Design the carriage that guides one end of a scissor link along a rod in a hand-folded truss block. The rod is 8 mm in diameter and takes a 15 × 24 mm linear ball bush. The link's pivot axis crosses the rod's axis at right angles, and its boss ends 20.5 mm from the rod. From there a pin enters an 8 × 16 × 5 mm bearing, takes an 11 mm clip just behind it and ends 7 mm past the boss. The clip must go on from below. The pivot carries up to 22 N across the rod while the link swings through 71°. Keep within 11 mm above and below the rod's axis and 50 mm along it. Indoor use; 80 a year.

The body is a D: round about the rod, with a flat 20.5 mm away for the pivot bearing. It is 24 mm long, the same as the bush, and 20 mm high, which leaves 1 mm of room above and below.

I print it in PETG with the bush bore upright, then ream that bore to 15.03 mm and bore the bearing seat to 16.04 mm. Both bought parts are bonded, because a press fit in printed plastic relaxes. About 2.5 mm of wall remains over the bush and 2 mm over the bearing.

A slot 2.5 mm deep lies behind the bearing and opens downward. It is 12.2 mm wide, so the 11 mm clip passes, and it leaves 0.5 mm beyond the pin's tip. Some 5.5 mm of plastic separates it from the bush.

The model, in FreeCAD:

```python
"""Slider. The rod runs along x. The clip's slot opens downward."""

import FreeCAD as App
import Part
from FreeCAD import Vector

CORNER_RADIUS = 0.6
EDGE = 0.4
LEAD_IN = 0.3
LINEAR_BALL_BUSH_D = 15  # outer diameter
LINEAR_BALL_BUSH_L = 24  # length
SLIDER_LENGTH = LINEAR_BALL_BUSH_L
BUSH_SEAT_D = LINEAR_BALL_BUSH_D + 0.03  # reamed; the bush is bonded, and the adhesive keys into its two grooves
SLIDER_HEIGHT = 20
SLIDER_BACK = 20.5  # from the rod to the face that takes the pivot bearing
BEARING_D = 16
BEARING_WIDTH = 5
SEAT_D = BEARING_D + 0.04  # the outer ring is bonded, since a press fit in a print relaxes
CLIP_SLOT = (12.2, 2.5)  # behind the bearing. The clip is pushed in through it; a hook passes beside the pin's nose, into the square end, and draws it out by a leg
SLIDER_PIVOT = App.Placement(
    Vector(0, SLIDER_BACK, 0),
    App.Rotation(Vector(0, 0, -1), Vector(1, 0, 0), Vector(0, -1, 0), "ZXY"),
)


def bearing_room(to_face):
    """Seat for a 688 bearing, and behind it the slot for the pin's clip, which opens to_face from the axis."""
    room = Part.makeCylinder(SEAT_D / 2, BEARING_WIDTH)
    lead_in = Part.makeCone(SEAT_D / 2 + LEAD_IN, SEAT_D / 2, LEAD_IN)
    half = CLIP_SLOT[0] / 2
    slot = Part.makeBox(half + to_face + 1, CLIP_SLOT[0], CLIP_SLOT[1], Vector(-half, -half, BEARING_WIDTH))
    corners = [e for e in slot.Edges if e.CenterOfMass.x < -half + 0.01 and e.BoundBox.ZLength > 1]
    slot = slot.makeFillet(CORNER_RADIUS, corners)
    return room.multiFuse([lead_in, slot]).removeSplitter()


seat = bearing_room(SLIDER_HEIGHT / 2)

x = -SLIDER_LENGTH / 2
r = SLIDER_HEIGHT / 2
outline = Part.Wire([
    Part.makeLine(Vector(x, 0, -r), Vector(x, SLIDER_BACK, -r)),
    Part.makeLine(Vector(x, SLIDER_BACK, -r), Vector(x, SLIDER_BACK, r)),
    Part.makeLine(Vector(x, SLIDER_BACK, r), Vector(x, 0, r)),
    Part.Arc(Vector(x, 0, r), Vector(x, -r, 0), Vector(x, 0, -r)).toShape(),
])
slider = Part.Face(outline).extrude(Vector(SLIDER_LENGTH, 0, 0))
corners = [e for e in slider.Edges if e.CenterOfMass.y > SLIDER_BACK - 0.01 and abs(e.CenterOfMass.x) < 0.01]
slider = slider.makeFillet(CORNER_RADIUS, corners)
slider = slider.cut(Part.makeCylinder(BUSH_SEAT_D / 2, SLIDER_LENGTH, Vector(x, 0, 0), Vector(1, 0, 0)))  # takes an LM8UU bush
ends = [e for e in slider.Edges if abs(e.CenterOfMass.x) > SLIDER_LENGTH / 2 - 0.01]
slider = slider.makeChamfer(EDGE, ends)
slider = slider.cut(seat.transformed(SLIDER_PIVOT.toMatrix()))

result = slider
Part.show(result)
```
